Left half of the leftmost pole in a rail-mounted 1000 V surge protector. It meets a right half at x = 0; y runs forward from the rail's face, z up from the foot (mm).

- Space: x −9 to 0, with laps to +3 allowed; shoulders at y 44, height 92.
- Rail 35 × 7.5, centred near z 45; its lips are 1 thick.
- Behind the back, a sprung latch 17.6 wide slides 3.3 down.
- Cartridge bay: z 22.4 to 67.6, floor y 8.8; blades 1.2 thick at x 0 reach z 45 ± 29.9.
- Spigots Ø4.8 from the right half reach x −6.8 at (y, z) 5/3.4, 40.6/3.4, 1.5/69, 40.6/86.6; rivets Ø2.5 pass through them, heads Ø3.8 sunk.
- Terminal strap (z 69.3 to 74) and bus bar (z 14.7 to 20.7), y 15.5 to 17, end at x −6.8. The strap runs on up to z 86.6, 9 wide; the bus bar has a tooth 7 wide down to z 6.7.
- Clamp cage 14.4 wide, z 75.5 to 84.5, slides from y 5 to 30.6 and must not turn at 3.5 N·m. Its M5 screw lies along y at z 80, with a head Ø9.5 up to y 35.5, and is driven from the front.
- Wire enters from above at y 11.25.
- 70 °C, self-extinguishing; 100,000 a year.

The shell insulates 1000 V, guides the metal parts and hooks on the rail, all in one piece. Glass-filled PBT of class V0 does this, injection moulded and drawn along x. Every pocket therefore opens along x, most with 0.5° of draft. Outer walls are 1.5 mm thick and most ribs 1.2 mm.

The rail recess is 35.4 high. Its hook reaches 1.8 behind the upper lip through a 1.2 slot that flares to 1.7, so the lip finds its way in.

Ribs box in the cage on both sides of its path and take the screw's torque. A groove 1.7 wide holds the strap, and ribs support the end of the bus bar.

The spigot sockets are 5 across and 7 deep, the upper two 10. They wrap the rivets in plastic far past the seam, which lengthens the way from live metal. The seam along the back wall is stepped 3 off the middle for the same purpose. Being the end of the stack, this shell has a closed flank, with rivet heads sunk 0.8.

CAD program (CadQuery, mm):

```python
"""Left end shell. Half of one pole of the base. An end shell has no window for the bus bar."""

import math

import cadquery as cq

PITCH = 18
HALF = PITCH / 2
HEIGHT = 90
MIDDLE = HEIGHT / 2
WALL = 1.5
RIB = 1.2
DRAFT = 0.5
PLAY = 0.2
FIT = 0.1
INSIDE = HALF - WALL
BACK = -5.5
SHOULDER = 44  # DIN 43880
CORNER_R, ROOT_R = 2.5, 0.5
BAY_FLOOR, BAY_HALF = 8.8, 22.6
LEAN = 2.4  # the back slopes forward above the hook, so that the unit tilts 10 degrees on a rail that is screwed to a plate
BEVEL_Y, BEVEL_Z = LEAN - 2, 86.8
NOTCH_HALF = 6.2
NOTCH_STEPS = ((LEAN - 3, 87.7), (LEAN - 1.6, 88.4))
GUARD_Y, GUARD_H, GUARD_R = (LEAN - 1.3, 5), 1, 0.7
SEAM_STEP, SEAM_Z, SEAM_GAP = 3, (2, 77.2), 0.15
GATE_X, GATE_Z, GATE_D, GATE_DEPTH = 4.7, (34.4, 54.1), 1.4, 0.18
RECESS = 35.4
RECESS_LOW, RECESS_HIGH = MIDDLE - RECESS / 2, MIDDLE + RECESS / 2
RAIL_SLOT, HOOK_MOUTH = 1.2, 1.7
HOOK_TIP, HOOK_LAND, HOOK_RAMP = RECESS_HIGH - 1.8, -2.6, 64.7
SEAT_HALF, SEAT_TOP = 7.8, -4
SEAT_SLIT = 0.5
CHANNEL_HALF, CHANNEL_Z = 2.7, (7, 25.6)
SEAT_RIB_X = 4.5
CROSS_RIB_Z = (18.2, 19.3)
PAD_Z = (3.8, 12.2)
FLANGE_Y = (-2.9, -2)
POCKET_TOP = 25
HEEL_HALF, HEEL_TOP, HEEL_Z = 6.5, -4.6, (3.3, 5)
SEAT_HOLLOWS = ((CHANNEL_Z, CHANNEL_HALF), ((HEEL_Z[0] - FIT, HEEL_Z[1]), SEAT_RIB_X))
RIVET_AT = ((5, 3.4), (40.6, 3.4), (1.5, 69), (40.6, 86.6))
RIVET_HOLE, RIVET_SINK_D, RIVET_SINK = 3, 4.8, 0.8
BOSS_D, SPIGOT_D, SPIGOT_L = 6.8, 4.8, 6.8
SOCKET_Z = 27.3  # above and below the middle
CLIP_T = 0.8
CLIP_W = 6
CLIP_TAB = 8
CLIP_ROOM_X = 5.2
KEYWAY_HALF, KEYWAY_Y, KEYWAY_LEAD = 0.9, 21.3, 0.8
EAR_HALF = 6.8
BUS_Z = (MIDDLE - SOCKET_Z - CLIP_W / 2, MIDDLE - SOCKET_Z + CLIP_W / 2)
TOOTH_Z = BUS_Z[0] - CLIP_TAB
TERMINAL_Z = 80
STRAP_T, STRAP_Y = 1.5, 15.5
STRAP_FRONT = STRAP_Y + STRAP_T
TAB_FRONT = STRAP_FRONT + CLIP_T
BITE_H = 0.5
CAGE_T = 2.5
CAGE_L = 9
CAGE_HALF = INSIDE - 0.3
CAGE_TRAVEL = 7.5
CAGE_FLOOR = STRAP_Y - BITE_H - CAGE_TRAVEL
CAGE_BACK = CAGE_FLOOR - CAGE_T
CAGE_TOP = TERMINAL_Z + CAGE_L / 2
SHUTTER_T = 0.9
SHUTTER_LUG = 1.5
CAGE_Z = (CAGE_TOP - CAGE_L - PLAY, CAGE_TOP + SHUTTER_T + PLAY)
STRAP_HALF = CAGE_HALF - CAGE_T - PLAY
STRAP_TOP = CAGE_Z[1] + 1
MOUTH_Y, FUNNEL_D, FUNNEL_DEPTH = CAGE_FLOOR + CAGE_TRAVEL / 2, 10, 2.5
GUIDE_X = EAR_HALF + PLAY
SCREW_L = 14
SCREW_HEAD_H = 3.7
HEAD_PLAY = 0.5
HEAD_WALL = TAB_FRONT + SCREW_L + SCREW_HEAD_H + HEAD_PLAY
DRIVER_D = 6.6
BLADE_TIP = 29.9


def facing(x, y, z, amount):
    """A workplane at a point, which faces along x to the side that the amount's sign tells."""
    return cq.Workplane(cq.Plane((x, y, z), (0, 1, 0), (amount, 0, 0)))


def spans(x, amount, *sizes, draft=DRAFT):
    """Blocks between pairs of sizes in y and z, extruded from x and narrowing by the draft."""
    blocks = cq.Workplane()
    for y0, y1, z0, z1 in sizes:
        plane = facing(x, (y0 + y1) / 2, (z0 + z1) / 2, amount)
        blocks = blocks.union(plane.rect(y1 - y0, z1 - z0).extrude(abs(amount), taper=draft))
    return blocks


def pins(x, amount, diameter, places):
    """Round pins at places in y and z, extruded from x and narrowing by the draft."""
    result = cq.Workplane()
    for y, z in places:
        result = result.union(facing(x, y, z, amount).circle(diameter / 2).extrude(abs(amount), taper=DRAFT))
    return result


def outline(corners, x, inset=0):
    """A polygon at x, counterclockwise in y and z; a third number at a corner is its radius. The inset moves its sides inward."""
    normal = cq.Vector(1, 0, 0)
    bends = []
    for before, corner, after in zip(corners[-1:] + corners[:-1], corners, corners[1:] + corners[:1]):
        at = cq.Vector(x, corner[0], corner[1])
        arrive = (at - cq.Vector(x, before[0], before[1])).normalized()
        leave = (cq.Vector(x, after[0], after[1]) - at).normalized()
        mitre = normal.cross(arrive + leave) * (1 / (1 + arrive.dot(leave)))
        turn = 1 if arrive.cross(leave).x > 0 else -1
        radius = corner[2] - turn * inset if len(corner) == 3 else 0
        reach = radius * math.tan(arrive.getAngle(leave) / 2)
        at = at + mitre * inset
        middle = at + mitre * (turn * radius * (1 - 1 / mitre.Length))
        bends.append((at - arrive * reach, middle, at + leave * reach, radius))
    edges = []
    for i, (start, middle, end, radius) in enumerate(bends):
        edges.append(cq.Edge.makeLine(bends[i - 1][2], start))
        if radius:
            edges.append(cq.Edge.makeThreePointArc(start, middle, end))
    return cq.Wire.assembleEdges(edges)


def extrude_drafted(corners, x, amount):
    """Extrudes an outline along x, the way that the piece's mould opens, narrowing by the draft."""
    inset = abs(amount) * math.tan(math.radians(DRAFT))
    return cq.Workplane(obj=cq.Solid.makeLoft([outline(corners, x), outline(corners, x + amount, inset)], True))


BAY_LOW, BAY_HIGH = MIDDLE - BAY_HALF, MIDDLE + BAY_HALF
SHELL_OUTSIDE = [
    (0, 0), (SHOULDER, 0, CORNER_R), (SHOULDER, BAY_LOW), (BAY_FLOOR, BAY_LOW), (BAY_FLOOR, BAY_HIGH), (SHOULDER, BAY_HIGH),
    (SHOULDER, HEIGHT, CORNER_R), (BEVEL_Y, HEIGHT), (BACK + LEAN, BEVEL_Z), (BACK, HOOK_RAMP, CORNER_R), (HOOK_LAND, HOOK_TIP),
    (-HOOK_MOUTH, HOOK_TIP), (-RAIL_SLOT, RECESS_HIGH), (0, RECESS_HIGH)]
REAR_BOSS_Y, FRONT_BOSS_Y = RIVET_AT[0][0] + BOSS_D / 2, RIVET_AT[1][0] - BOSS_D / 2
SHELL_INSIDE = [(y, z, *(r or [1])) for y, z, *r in (
    (WALL, BOSS_D), (REAR_BOSS_Y, BOSS_D, BOSS_D / 2), (REAR_BOSS_Y, WALL), (FRONT_BOSS_Y, WALL), (FRONT_BOSS_Y, BOSS_D, BOSS_D / 2),
    (SHOULDER - WALL, BOSS_D), (SHOULDER - WALL, BAY_LOW - WALL), (BAY_FLOOR - WALL, BAY_LOW - WALL),
    (BAY_FLOOR - WALL, BAY_HIGH + WALL), (SHOULDER - WALL, BAY_HIGH + WALL), (SHOULDER - WALL, HEIGHT - BOSS_D),
    (HEAD_WALL + PLAY, HEIGHT - BOSS_D, PLAY * 3), (HEAD_WALL + PLAY, HEIGHT - WALL), (LEAN, HEIGHT - WALL),
    (BEVEL_Y, NOTCH_STEPS[0][1] - WALL), (BACK + LEAN + WALL, NOTCH_STEPS[0][1] - WALL), (BACK + WALL, RECESS_HIGH + WALL), (WALL, RECESS_HIGH + WALL))]

tower, bus_foot, ledge = BAY_HIGH + WALL, TOOTH_Z - PLAY, CAGE_Z[0] - RIB
groove = (STRAP_Y - FIT, STRAP_FRONT + FIT)

shell = extrude_drafted(SHELL_OUTSIDE, 0, HALF).faces(">X").edges().chamfer(PLAY)
cavity = extrude_drafted(SHELL_INSIDE, 0, INSIDE).faces(">X").edges().fillet(ROOT_R)
shell = shell.cut(cavity)
shell = shell.cut(spans(0, NOTCH_HALF, *[(BACK - 1, y, z, HEIGHT + 1) for y, z in NOTCH_STEPS]))
for z in GATE_Z:
    shell = shell.cut(cq.Solid.makeCone(GATE_D / 2, GATE_D / 4, GATE_DEPTH, cq.Vector(GATE_X, 0, z), cq.Vector(0, 1, 0)))

# latch seat: spine, end wall, cross rib, flange, pad with the stop under it, and heel
shell = shell.union(spans(SEAT_SLIT / 2, SEAT_RIB_X - SEAT_SLIT / 2, (SEAT_TOP, WALL / 2, HEEL_Z[1], RECESS_LOW)))
shell = shell.union(spans(
    SEAT_RIB_X, SEAT_HALF - SEAT_RIB_X,
    (SEAT_TOP, WALL / 2, CHANNEL_Z[1], RECESS_LOW),
    (SEAT_TOP, FLANGE_Y[1], *CROSS_RIB_Z),
    (*FLANGE_Y, CROSS_RIB_Z[1], CHANNEL_Z[1]),
    (FLANGE_Y[1], WALL / 2, POCKET_TOP, CHANNEL_Z[1]),
    (SEAT_TOP, FLANGE_Y[1], *PAD_Z),
    (FLANGE_Y[1], WALL / 2, PAD_Z[1] - RIB, PAD_Z[1]),
    draft=0))
shell = shell.union(spans(SEAT_SLIT / 2, HEEL_HALF - SEAT_SLIT / 2, (HEEL_TOP, WALL / 2, HEEL_Z[0], CHANNEL_Z[0])))

# stepped seam: it leaves the middle of the pole along the back wall and in the notch
shell = shell.cut(spans(
    0, SEAM_STEP + SEAM_GAP,
    (-SEAM_GAP / 3, WALL + SEAM_GAP, SEAM_Z[0] - SEAM_GAP, MIDDLE),
    (BACK - 1, WALL + SEAM_GAP, MIDDLE, SEAM_Z[1] + SEAM_GAP),
    (BACK - 1, LEAN + SEAM_GAP, NOTCH_STEPS[0][1], HEIGHT + 1),
    draft=0))

# spring channel, and the hollow of the heel
for z, x in SEAT_HOLLOWS:
    shell = shell.cut(spans(-SEAM_STEP, SEAM_STEP + x, (BACK, FIT, *z)))

# walls round the cage, the screw's head and the wire mouth, and the slot for the bus bar's tooth
shell = shell.union(spans(
    INSIDE, -INSIDE,
    (MOUTH_Y, HEAD_WALL + RIB, CAGE_Z[1], CAGE_Z[1] + RIB),
    (GUARD_Y[1], MOUTH_Y + NOTCH_HALF + 1, CAGE_Z[1], HEIGHT - 1),
    (CAGE_BACK - RIB, CAGE_BACK, ledge, CAGE_TOP - SHUTTER_LUG - PLAY),
    (CAGE_BACK - RIB, groove[0], ledge, CAGE_Z[0]),
    (groove[0] - RIB, groove[0], tower - 1, CAGE_Z[0]),
    (HEAD_WALL, HEAD_WALL + RIB, tower - 1, CAGE_Z[1] + RIB),
    (HEAD_WALL, SHOULDER - 1, TERMINAL_Z - WALL / 2, TERMINAL_Z + WALL / 2),  # backs the head when the screw is undone hard
    (groove[0] - RIB, groove[0], bus_foot - RIB, BAY_LOW - 1),
    (groove[0] - RIB, TAB_FRONT + FIT + RIB, bus_foot - RIB, bus_foot),
    (TAB_FRONT + FIT, TAB_FRONT + FIT + RIB, bus_foot - RIB, BUS_Z[0] - PLAY)))

# groove for the strap's ears, and end stops for them and the bus bar
shell = shell.union(spans(
    INSIDE, GUIDE_X - INSIDE,
    *[(groove[0] - 1, groove[1] + 1, z - RIB / 2, z + RIB / 2) for z in (MIDDLE + SOCKET_Z, MIDDLE - SOCKET_Z)],
    draft=0))
shell = shell.union(spans(
    INSIDE, CLIP_ROOM_X - INSIDE,
    (groove[0] - 1, HEAD_WALL + 1, ledge, CAGE_Z[0]),
    (groove[1], groove[1] + RIB, tower - 1, CAGE_Z[0])))

# guard, which runs on as a collar round the wire mouth
guard = spans(0, NOTCH_HALF, (GUARD_Y[1] + SEAM_GAP, MOUTH_Y + NOTCH_HALF, HEIGHT - PLAY, HEIGHT + GUARD_H))
shell = shell.union(guard.faces(">X").edges(">Z").fillet(GUARD_R))

# the upper bosses part off the middle, and all have long spigots: 14 of creepage from live metal to a rivet
shell = shell.union(pins(INSIDE, -INSIDE - SEAM_STEP, BOSS_D, [RIVET_AT[2]]))
# the corner beside the screw's head, where the left shell reaches over into the right one
corner = outline([
    (HEAD_WALL + PLAY, HEIGHT - BOSS_D, 0.6), (SHOULDER, HEIGHT - BOSS_D), (SHOULDER, HEIGHT, CORNER_R), (HEAD_WALL + PLAY, HEIGHT)],
    -SEAM_STEP)
shell = shell.union(cq.Workplane(obj=cq.Solid.extrudeLinear(corner, [], cq.Vector(SEAM_STEP, 0, 0))))

# wire funnel, strap seat, driver holes and the keyways of the bay
step = HEIGHT + GUARD_H - FUNNEL_DEPTH
funnel = (
    cq.Workplane("XZ", origin=(0, MOUTH_Y, 0))
    .polyline([(0, CAGE_TOP), (CAGE_TRAVEL / 2, CAGE_TOP), (CAGE_TRAVEL / 2, step - (FUNNEL_D - CAGE_TRAVEL) / 2), (FUNNEL_D / 2, step),
               (FUNNEL_D / 2, HEIGHT + 2), (0, HEIGHT + 2)])
    .close()
    .revolve(360, (0, 0, 0), (0, 1, 0))
)
shell = shell.cut(funnel)
core_y, core_z = (GUARD_Y[1] + RIB, MOUTH_Y + NOTCH_HALF), (CAGE_Z[1] + WALL, HEIGHT - WALL)
shell = shell.cut(extrude_drafted(  # cores out the block round the funnel
    [(core_y[0], core_z[0], ROOT_R), (core_y[1], core_z[0], ROOT_R), (core_y[1], core_z[1], ROOT_R), (core_y[0], core_z[1], ROOT_R)],
    HALF, FUNNEL_D / 2 + RIB - HALF))
shell = shell.cut(spans(0, STRAP_HALF + PLAY, (*groove, CAGE_TOP, STRAP_TOP + FIT)))
driver = cq.Workplane("XZ", origin=(0, HEAD_WALL - 1, TERMINAL_Z)).circle(DRIVER_D / 2).extrude(HEAD_WALL - SHOULDER - 2)
shell = shell.cut(driver)
keyway = (
    cq.Workplane("XY", origin=(0, 0, MIDDLE))
    .polyline([(0, KEYWAY_Y), (KEYWAY_HALF, KEYWAY_Y), (KEYWAY_HALF, SHOULDER - KEYWAY_LEAD),
               (KEYWAY_HALF + 2 * KEYWAY_LEAD, SHOULDER + KEYWAY_LEAD), (0, SHOULDER + KEYWAY_LEAD)])
    .close()
    .extrude(BLADE_TIP + PLAY, both=True)
)
shell = shell.cut(keyway)

# sockets for the spigots, and the rivets' sinks and holes
shell = shell.cut(pins(-SEAM_STEP, SEAM_STEP + SPIGOT_L + PLAY, SPIGOT_D + PLAY, RIVET_AT))
shell = shell.cut(pins(HALF, -RIVET_SINK, RIVET_SINK_D, RIVET_AT))
shell = shell.cut(pins(-SPIGOT_L, SPIGOT_L + HALF + RIVET_SINK, RIVET_HOLE, RIVET_AT))

result = shell.mirror("YZ")
```
